A tilt shaft pushes with 4.4 kN on the centre of a 4.76 mm stainless plate, which passes the force to two 50.8 mm square tubes and so to the end of a fruit bin. The tubes lie on the plate with a gap of 199.2 mm between them, centred on the shaft, and the bin rests against their faces, 50.8 mm from the plate. Between its windows the plate is 230 mm wide, less a 50 mm shaft hole. This part must keep the plate from bending there without touching the bin. It dips into fruit water, unpainted. A gripper has two, so 200 are used a year.

The plate cannot do this alone. The moment in the middle is 4.4 kN × 199 mm / 4 = 219 N m, and 180 mm of 4.76 mm sheet would see about 320 MPa, above the 210 MPa at which 304 yields. A rib on edge between the tubes cures that. At 46 mm high and 6.35 mm thick it would carry the whole moment by itself at 98 MPa, and the plate helps. The height leaves 4.8 mm to the bin. It fills the gap from tube to tube and is welded to both and to the plate. It is a plain rectangle, laser-cut from 304 and tumbled to take off its sharp edges.

The model, in CadQuery:

```python
"""Middle rib."""

import cadquery as cq

T6 = 6.35
JAW = 50.8
JAW_X = 125
RIB_H = 46
RIBS = {"Middle rib": (JAW / 2 - JAW_X, JAW_X - JAW / 2)}


def rib(x0, x1):
    return cq.Workplane("XY").center((x0 + x1) / 2, -RIB_H / 2).rect(x1 - x0, RIB_H).extrude(T6)


result = rib(*RIBS["Middle rib"])
```
